- Closes the mouth of a crusher's hydraulic cylinder and guides its rod. 300 a year.
- Datum: the barrel's end face; depths run inward.
- Barrel: 315 mm outside; M285 × 3 thread, 43 mm deep; smooth 275 mm bore from 57 mm on.
- Rod: 180 mm, chromed, sliding 296 mm. For 26 mm above the piston it is necked to 175 mm, so that seals and guide clear the oil hole.
- Piston: must stop on this part at a depth of 83 mm. Oil then enters through a 22 mm hole in the rod, centred 14 mm above the piston.
- Pressure: 32 MPa, pushing outward with 1,090 kN. The crusher's jaws normally meet 12 mm before the piston stops here, but a jaw that runs ahead of the other can press its piston on with 1,900 kN.
- Dust and grit on the rod outside.
- It must be possible to lock it from the barrel's outer side.

The outward force goes into the thread. Over 35 mm of it, 1,090,000 / (π × 283 × 35 × 0.7) gives about 50 MPa of shear. A piston pressed on by full closing pressure brings 32 × π/4 × 275² = 1,900 kN, and the shear to about 87 MPa. Quenched and tempered 42CrMo4 yields in shear near 290 MPa, so the thread holds that too. I turn the gland from thick 42CrMo4 tube, cutting seat, thread, rod bore and grooves in one chucking so that they run true.

An O-ring with a back-up ring seals in the smooth bore below the thread, which therefore stays free of pressure. Round the rod, from outside in, come a wiper against grit, the rod seal, a buffer ring and a 20 mm guide strip.

The lower face lies at 83 mm and stops the piston. A recess 14 mm deep keeps the lower half of the rod's oil hole open there, so the cylinder can start back.

A 298 mm flange seats on the barrel. Eight notches in its rim, 21 mm wide and 6 mm deep, take the spanner and then the lock.

CAD program (CadQuery, mm):

```python
"""Gland. Screwed into the barrel by the notches of its flange.

z = 0 is the barrel's end face, and z runs outward, so depths in the barrel are negative.
"""

import math
import cadquery as cq

STROKE = 296
EDGE_BREAK = 0.5
BORE = 275
MOUTH = 124
PISTON_TOP = 503
GLAND_THREAD = (285, 3, 282)
MOUTH_THREAD = 43
GLAND_LENGTH, GLAND_BORE, GLAND_RECESS = PISTON_TOP - STROKE - MOUTH, 180.4, 14
GLAND_FLANGE_D, GLAND_FLANGE = 298, 12  # leaves a seat 6.5 wide round the thread
NOTCH_ANGLES, NOTCH_WIDTH, NOTCH_R = range(0, 360, 45), 21, 143
WIPER_GROOVE, ROD_SEAL_GROOVE, BUFFER_GROOVE, ROD_GUIDE_GROOVE = (195, 9, -0.5), (200, -8, -24), (195.1, -30, -36.3), (183, -42, -62)
WIPER_OPENING = 187.5
GLAND_RING_GROOVE = (265.8, -63, -72.5)


def turned(profile):
    """A solid of revolution about Z; the profile lists (diameter, z)."""
    return cq.Workplane("XZ").polyline([(d / 2, z) for d, z in profile]).close().revolve(360, (0, 0, 0), (0, 1, 0))


def ring(bore, outside, top, bottom):
    return turned([(bore, top), (outside, top), (outside, bottom), (bore, bottom)])


def grooves(table, surface):
    """Rings from each groove's root to just past the surface that it is cut into."""
    return [ring(root, surface + math.copysign(2, surface - root), top, bottom) for root, top, bottom in table]


GLAND_D, GLAND_THREAD_END = BORE - 0.15, 1 - MOUTH_THREAD
GLAND_OUTSIDE = [
    (GLAND_D - 3, -GLAND_LENGTH), (GLAND_D, 4 - GLAND_LENGTH), (GLAND_D, GLAND_THREAD_END), (GLAND_THREAD[0] - 4, GLAND_THREAD_END), (GLAND_THREAD[0], GLAND_THREAD_END + 2), (GLAND_THREAD[0], 0),
    (GLAND_FLANGE_D, 0), (GLAND_FLANGE_D, GLAND_FLANGE - 2), (GLAND_FLANGE_D - 4, GLAND_FLANGE),
]
GLAND_INSIDE = [
    (230, -GLAND_LENGTH), (220, GLAND_RECESS - GLAND_LENGTH), (GLAND_BORE + 2, GLAND_RECESS - GLAND_LENGTH), (GLAND_BORE, GLAND_RECESS + 2 - GLAND_LENGTH),
    (GLAND_BORE, WIPER_GROOVE[1]), (WIPER_OPENING, WIPER_GROOVE[1]), (WIPER_OPENING, GLAND_FLANGE - EDGE_BREAK), (WIPER_OPENING + 2 * EDGE_BREAK, GLAND_FLANGE),
]
GLAND_GROOVES, GLAND_RELIEF = [WIPER_GROOVE, ROD_SEAL_GROOVE, BUFFER_GROOVE, ROD_GUIDE_GROOVE], (GLAND_THREAD[0] - 4.5, 0, -7)
NOTCH_RIM = math.sqrt(GLAND_FLANGE_D**2 - NOTCH_WIDTH**2) / 2  # where a notch's flank meets the rim
NOTCH_FLANK = [(NOTCH_R, NOTCH_WIDTH / 2), (NOTCH_RIM - EDGE_BREAK, NOTCH_WIDTH / 2), (NOTCH_RIM + EDGE_BREAK, NOTCH_WIDTH / 2 + 2 * EDGE_BREAK)]
NOTCH_BREAK_LENGTH = NOTCH_WIDTH - 5  # the chamfer of a notch's floor runs out before the flanks

gland = turned(GLAND_OUTSIDE + GLAND_INSIDE[::-1])
for groove in grooves(GLAND_GROOVES, GLAND_BORE) + grooves([GLAND_RING_GROOVE], GLAND_D) + grooves([GLAND_RELIEF], GLAND_THREAD[0]):
    gland = gland.cut(groove)

notch = cq.Workplane("XY").polyline([(r, -y) for r, y in NOTCH_FLANK] + NOTCH_FLANK[::-1]).close().extrude(GLAND_FLANGE)
floor_break = (
    cq.Workplane(cq.Plane(origin=(NOTCH_R, 0, GLAND_FLANGE + 1), xDir=(0, -1, 0), normal=(-1, 0, 0)))
    .placeSketch(cq.Sketch().rect(NOTCH_BREAK_LENGTH + 3, 2 + 2 * EDGE_BREAK).vertices().fillet(1.4))
    .extrude(1, taper=45)
)
for angle in NOTCH_ANGLES:
    gland = gland.cut(notch.rotate((0, 0, 0), (0, 0, 1), angle))
    gland = gland.cut(floor_break.rotate((0, 0, 0), (0, 0, 1), angle))

result = gland
```
